Robots on hire keep their joint positions from a small battery board behind the connector panel. This cover closes the board's opening and brings the board out with it, so that the cell can be changed from outside.

Measured from the middle of the opening:
- Opening 28 mm wide, 55 mm high, in a flat panel.
- M3 threads in the panel at 33 mm above and below the middle, open at the back.
- Rubber gasket, 1 mm thick, between panel and cover.
- Board 26 × 52 mm, with fixing holes 22.5 mm above and below the middle. It hangs on two blind, self-clinching M3 standoffs with knurled shanks, 4.29 mm across and 2 mm long.
- Neighbouring fittings leave a room 48 mm wide.
- Splashes and dust must stay out. 400 a year.

A flat plate does it all: 35 × 80 mm, laser-cut from 2 mm mild steel. It overlaps the opening by 3.5 mm at the sides and 12.5 mm at the ends, which gives the gasket a closed land and puts the two M3 screws outside the opening.

The sheet is as thick as the standoffs' shanks are long. It is soft enough for their knurls to bite, in holes drilled to 4.2 mm. Because the standoffs are blind, their threads lead no water inside. The panel's two threads can: they are open at the back, and water creeps under the heads of the cover's screws and along them. Each of these two screws needs a sealing washer under its head.

The board hangs centrally and passes the opening with 1 mm at each side and 1.5 mm at each end. Corners of 4 mm radius and a tumbled edge suit a cover that is handled often, and powder coat protects it.

The model, in OpenSCAD:

```openscad
// Battery hatch.

$fn = 96;

eps = 0.01;

BOX_SHEET = 2;
HATCH = [35, 80];
HATCH_CORNER = 4;
HATCH_SCREWS = [[0, -33], [0, 33]];
SCREW_CLEARANCE = 3.4;  // M3
BOARD_HOLES = [[0, -22.5], [0, 22.5]];
STANDOFF_HOLE = 4.2;


module drill(places, d, depth) {
    for (place = places)
        translate([place[0], place[1], -eps])
            cylinder(d = d, h = depth + 2 * eps);
}


module hatch_flat() {
    difference() {
        offset(r = HATCH_CORNER)
            square([HATCH[0] - 2 * HATCH_CORNER, HATCH[1] - 2 * HATCH_CORNER], center = true);
        for (place = HATCH_SCREWS)
            translate(place)
                circle(d = SCREW_CLEARANCE);
    }
}


difference() {
    linear_extrude(height = BOX_SHEET)
        hatch_flat();
    drill(BOARD_HOLES, STANDOFF_HOLE, BOX_SHEET);
}
```
